Water drawn through a pool cleaner throws this loose valve piece from one seat to the other, some ten times a second, and so shuts two ports in turn. All sizes are from the round groove, 3.5 mm in radius, where the two flat seats meet. The seats lean 21° to either side of the middle. The ports are up to 29 mm wide and end 80 mm down each seat. The side walls stand 26 mm from the middle at the groove and 27.4 mm at 87 mm down, where two rails on a radius of 87.9 mm keep the piece in. The open side must pass a 20 mm ball. A shut port sees 0.3 bar plus the shock of closing, in sandy, chlorinated water; 40,000 a year.

A pin would wear in sand, so the piece simply rocks: its 3.3 mm nose sits in the 3.5 mm groove. It is a wedge of 25°, which leaves 17° of swing and opens 87 x sin 17° = 25 mm at the end.

Hard TPU takes the knocks and beds on the seats. At 87 mm it reaches just past the ports. Its width grows with the chamber, with 0.6 to 1.4 mm of play on each side for sand.

A solid wedge would be heavy and would sink in moulding, so both faces are cored to a 3.5 mm web between 5 mm side walls. At 0.3 bar over the 43 mm span the web sees 0.75 x 0.03 x 43² / 3.5² = 3.4 MPa. Ripples run from wall to wall and stiffen it further; the shock of closing has to be tested. The blunt end has six shallow dimples.

CAD program (FreeCAD, mm):

```python
"""Flapper."""

import math
import FreeCAD as App
import Part
from FreeCAD import Vector

DRAFT = 0.7
GROOVE_R = 3.5
FLAPPER_R, FLAPPER_ANGLE, FLAPPER_HALF, FLAPPER_WALL = 87, 25, 25.4, 5
FLAPPER_NOSE_R = GROOVE_R - 0.2
POCKET_FROM, POCKET_TO = 4, 80
RIPPLES, RIPPLE_PITCH, RIPPLE_H, RIPPLE_T = 5, 18, 3, 3.5
DIMPLE_D, DIMPLE_DEPTH, DIMPLE_PITCH, DIMPLE_ANGLE = 9, 1.5, 15, 6.5


def sin(degrees):
    return math.sin(math.radians(degrees))


def cos(degrees):
    return math.cos(math.radians(degrees))


def tan(degrees):
    return math.tan(math.radians(degrees))


def outline(points):
    """A face bounded by straight lines."""
    return Part.Face(Part.makePolygon(points + [points[0]]))


def flapper_dimples():
    radius = (DIMPLE_D ** 2 / 4 + DIMPLE_DEPTH ** 2) / (2 * DIMPLE_DEPTH)
    balls = []
    for a in (-DIMPLE_ANGLE, DIMPLE_ANGLE):
        for k in (-1, 0, 1):
            ball = Part.makeSphere(radius, Vector(k * DIMPLE_PITCH, 0, DIMPLE_DEPTH - FLAPPER_R - radius))
            ball.rotate(Vector(0, 0, 0), Vector(1, 0, 0), a)
            balls.append(ball)
    return balls


def flapper_plan(inset, start, end, y=0):
    """Seen from a seat, the flapper widens with the chamber."""
    half = lambda r: FLAPPER_HALF - inset + r * tan(DRAFT)
    return [Vector(-half(start), y, -start), Vector(-half(end), y, -end), Vector(half(end), y, -end), Vector(half(start), y, -start)]


def drafted(inset, start, end, depth, taper):
    """The plan extruded along y, its sides leaning in by the taper."""
    lean = abs(depth) * tan(taper)
    near = flapper_plan(inset, start, end)
    far = flapper_plan(inset + lean / cos(DRAFT), start + lean, end - lean, depth)
    sides = [outline([near[i - 1], near[i], far[i], far[i - 1]]) for i in range(4)]
    return Part.makeSolid(Part.makeShell([outline(near[::-1]), outline(far)] + sides))


def ripple(offset, side):
    """All that lies on one side of a line along the flapper's rippled web."""
    crests = [Vector(0, RIPPLE_H / 2 * (-1) ** k * (k > 1) + offset, -k * RIPPLE_PITCH / 2) for k in range(2 * RIPPLES + 1)]
    web = Part.BSplineCurve()
    web.interpolate(crests)
    bottom = crests[-1].z - 30
    rim = Part.makePolygon([
        crests[0],
        Vector(0, offset, 30),
        Vector(0, side * 60, 30),
        Vector(0, side * 60, bottom),
        Vector(0, offset, bottom),
        crests[-1],
    ])
    face = Part.Face(Part.Wire([web.toShape()] + rim.Edges))
    return face.extrude(Vector(60, 0, 0)).fuse(face.extrude(Vector(-60, 0, 0)))


def make_flapper():
    """The centre of its round nose is the origin, and it hangs down -z"""
    half = FLAPPER_ANGLE / 2
    x = -(FLAPPER_HALF + 5)
    length = math.sqrt(FLAPPER_R ** 2 - FLAPPER_NOSE_R ** 2)
    root = Vector(x, FLAPPER_NOSE_R * cos(half), FLAPPER_NOSE_R * sin(half))
    end = root + Vector(0, sin(half) * length, -cos(half) * length)
    other_root = Vector(x, -root.y, root.z)
    other_end = Vector(x, -end.y, end.z)
    profile = Part.Wire([
        Part.Arc(other_root, Vector(x, 0, FLAPPER_NOSE_R), root).toShape(),
        Part.LineSegment(root, end).toShape(),
        Part.Arc(end, Vector(x, 0, -FLAPPER_R), other_end).toShape(),
        Part.LineSegment(other_end, other_root).toShape(),
    ])
    flapper = Part.Face(profile).extrude(Vector(-2 * x, 0, 0))
    corners = [e for e in flapper.Edges if abs(e.CenterOfMass.z - end.z) < 0.01 and abs(e.CenterOfMass.x) < 0.01]
    flapper = flapper.makeFillet(1, corners)

    plan = (0, -10, FLAPPER_R + 10)
    flapper = flapper.common(drafted(*plan, 30, 1).fuse(drafted(*plan, -30, 1)))
    for side in (1, -1):
        pocket = drafted(FLAPPER_WALL, POCKET_FROM, POCKET_TO, side * 30, -1)
        flapper = flapper.cut(pocket.common(ripple(side * RIPPLE_T / 2, side)))
    for ball in flapper_dimples():
        flapper = flapper.cut(ball)
    return flapper


result = make_flapper()
Part.show(result)
```
